In a disc player a spinning puck clamps the disc to the turntable. Your part presses on the puck from above and must hardly brake it.

Use the spindle axis as datum, with y towards the back and heights from the top of the mounting post, in mm. The post is 6 in diameter, at y 44, and takes a 2.9 tapping screw with a 5.5 head. A second post at y 52, equally high, carries a locating peg of 2 diameter. In play the puck's tip, a flat 1.2 across on a blunt cone, is on the axis, 4.0 below the post's top. It turns at 200 to 500 rpm.

The force on the tip should be 1 to 2.5 N, and must stay in that band if heights are half a millimetre out. The part stays loaded for years in a warm cabinet. 20,000 a year.

A constant force for years in the warm calls for steel, not plastic, which would creep. A flat strip touching so small a tip rubs at most 0.6 mm from the axis, so the puck spins freely.

The leaf is stamped from 301 spring strip, 0.46 mm thick and 8 mm wide. It lies flat on both posts. From a knee at y 38 it slopes down 6 degrees, which brings it to the tip, and runs 4.8 mm past the axis.

It is formed 5 degrees steeper than it sits, so the puck lifts it 3.4 mm. With 41 mm free from the post's edge, the force is 3 x 193,000 x 0.065 x 3.4 / 41³ = about 1.85 N. Half a millimetre changes that by 0.3 N.

At the 3.2 mm screw hole, 4.8 mm of width remains and the stress is about 480 MPa, safe for hard strip. A 2.2 mm hole on the peg stops the leaf from turning. The knee's inner radius of 1.84 mm, four times the thickness, avoids cracks.

The part in OpenSCAD (millimetres):

```openscad
// Hold-down leaf. As it sits; free, it is bent 5 degrees further, which gives about 1.85 N.

$fn = 96;

LEAF_Y = 44;
LEAF_T = 0.46;
LEAF_KNEE = LEAF_Y - 6;
LEAF_BEND = 6;

LEAF = [-4, 4, -5, LEAF_Y + 12];
LEAF_HOLES = [[3.2, [[0, LEAF_Y]]], [2.2, [[0, LEAF_Y + 8]]]];

eps = 0.01;

function polar(r, degrees) = r * [cos(degrees), sin(degrees)];

run = polar(LEAF_KNEE - LEAF[2], LEAF_BEND).x;
drop = polar(LEAF_KNEE - LEAF[2], LEAF_BEND).y;
tip_y = LEAF_KNEE - run;
tip_z = LEAF_T / 2 - drop;
dy = polar(LEAF_T / 2, 90 + LEAF_BEND).x;
dz = polar(LEAF_T / 2, 90 + LEAF_BEND).y;
miter = LEAF_T / 2 * tan(LEAF_BEND / 2);

// The knee: one bend centre for both sides of the sheet
knee_r = 4 * LEAF_T;
knee_centre = [LEAF_KNEE + miter + knee_r * tan(LEAF_BEND / 2), -knee_r];
knee_steps = 4;

module leaf_profile() {
    polygon(concat(
        [[LEAF[3], 0], [LEAF[3], LEAF_T]],
        [for (i = [0 : knee_steps])
            knee_centre + polar(knee_r + LEAF_T, 90 + LEAF_BEND * i / knee_steps)],
        [[tip_y + dy, tip_z + dz], [tip_y - dy, tip_z - dz]],
        [for (i = [knee_steps : -1 : 0])
            knee_centre + polar(knee_r, 90 + LEAF_BEND * i / knee_steps)]
    ));
}

module leaf() {
    difference() {
        rotate([90, 0, 90])
            linear_extrude(height = 2 * LEAF[1], center = true)
                leaf_profile();

        for (hole = LEAF_HOLES, p = hole[1])
            translate([p.x, p.y, -eps])
                cylinder(d = hole[0], h = LEAF_T + 2 * eps);
    }
}

leaf();
```
